For transport, a drone's two propeller blades fold back side by side along the arm. Something has to keep their ends from flapping and from striking the arm. The operator slides it over their tips by hand. Before each flight it is pulled 52 mm toward the arm's hinge, off the tips, and turned half round the arm, so that it hangs below. Left upright there, it would be struck by the propeller.

From the arm tube's axis:
- The tube is 30 mm in diameter, and bare here.
- The hinge's sleeve, 34 mm in diameter, begins 13.5 mm toward the hinge, and the holder must slide onto it to clear the tips. Under the sleeve's first 19 mm runs a rib, 12 mm wide. Beyond the rib, a cross bolt stands out at the sides: its head to 20.5 mm from the axis, and its end, through the nut, to 22.5 mm.
- The blades lie 58.6 mm above the axis, one to each side, centred 16 mm from the middle.
- At this place each blade is 25 to 28 mm wide, about 2 mm thick and tilted by 8 degrees. Both tilt the same way, to one side on half of the arms and to the other side on the rest. Their edges are thin. The tips reach at least 23 mm further.

The only loads are shaking in a van and the wind in flight. The blades are carbon fibre and must not be scratched. 800 a year.

It has to be soft on the blades and springy on the tube, and it carries almost nothing. Foam sheet, 15 mm thick and routed to shape, does all of that without a mould.

The lower end is a clip. Its bore is 29.5 mm, a tight fit on the tube, and its mouth is about 23 mm wide, so it snaps on and stays. Four wedge-shaped reliefs round the bore let the jaws spring open. They also let the clip stretch over the hinge's sleeve, whose rib passes through the mouth. The two reliefs at the sides reach 21 mm from the axis: they pass the cross bolt's head, and the foam gives the last 1.5 mm at its other end. Whether the clip stays turned down in the wind and the propellers' wash is still to be tried, with the drone tied down, before the first flight.

The blades enter one slot, 60 mm long and 3.2 mm high, 58.6 mm above the tube's axis. A straight slot alone would fight their tilt. Four cuts of 3.2 x 10 mm for each blade therefore split its edges into short teeth, which bend to the blade's angle and grip it lightly.

The body is 75 mm wide, which leaves 7.5 mm of foam beyond each end of the slot. Its top corners are rounded to 10 mm.

The model, in CadQuery:

```python
"""Blade holder, lying flat: the arm tube's axis is Z, and up toward the blades is +Y."""

import math

import cadquery as cq

SOFT_GRIP = 0.5  # rubber or foam, tight on what it grips
ARM_D = 30
MOUNT_TOP = 12
BELL_BOSS = 35
HUB_T = 7
ROOT_T = 6
BLADE_WASHER_T = 1
BLADE_SPRING_GAP = 0.6
HUB_GAP = BLADE_SPRING_GAP + ROOT_T + 2 * BLADE_WASHER_T
HOLDER_T = 15
HOLDER_W = 75
HOLDER_LOW = -16
HOLDER_HIGH = 78
HOLDER_THROAT = 24
HOLDER_SLOT_L, HOLDER_SLOT_W, HOLDER_TEETH, HOLDER_TOOTH_GAP, HOLDER_TOOTH_PITCH = 60, 3.2, 4, 3.2, 7  # a group of teeth for each blade
HUB_Z = MOUNT_TOP + BELL_BOSS
BLADE_Z = HUB_Z + HUB_T + HUB_GAP - BLADE_WASHER_T - ROOT_T / 2

half = HOLDER_W / 2
side = [(HOLDER_THROAT / 2, -9), (HOLDER_THROAT / 2 + 4, HOLDER_LOW), (half - 7, HOLDER_LOW), (half, 4), (half, HOLDER_HIGH)]
holder = (
    cq.Workplane("XY")
    .polyline(side + [(-x, y) for x, y in side[::-1]])
    .close()
    .extrude(HOLDER_T)
    .edges("|Z and >Y")
    .fillet(10)
)
holder = holder.cut(cq.Workplane("XY").circle((ARM_D - SOFT_GRIP) / 2).extrude(HOLDER_T))

# reliefs that let it spring over the tube
inner, outer = ARM_D / 2 - 6, ARM_D / 2 + 6
narrow = 7 / 2 - 12 / math.tan(math.radians(80))
relief = (
    cq.Workplane("XY")
    .polyline([(inner, -narrow), (outer, -7 / 2), (outer, 7 / 2), (inner, narrow)])
    .close()
    .extrude(HOLDER_T)
)
for angle in (0, 60, 120, 180):
    holder = holder.cut(relief.rotate((0, 0, 0), (0, 0, 1), angle))

slot = cq.Workplane("XY").center(0, BLADE_Z).rect(HOLDER_SLOT_L, HOLDER_SLOT_W).extrude(HOLDER_T)
group_x = (HOLDER_SLOT_L - HOLDER_TOOTH_GAP - (HOLDER_TEETH - 1) * HOLDER_TOOTH_PITCH) / 2
for x in (-group_x, group_x):
    slot = slot.union(
        cq.Workplane("XY")
        .center(x, BLADE_Z)
        .rarray(HOLDER_TOOTH_PITCH, 1, HOLDER_TEETH, 1)
        .rect(HOLDER_TOOTH_GAP, 10)
        .extrude(HOLDER_T)
    )

result = holder.cut(slot)
```
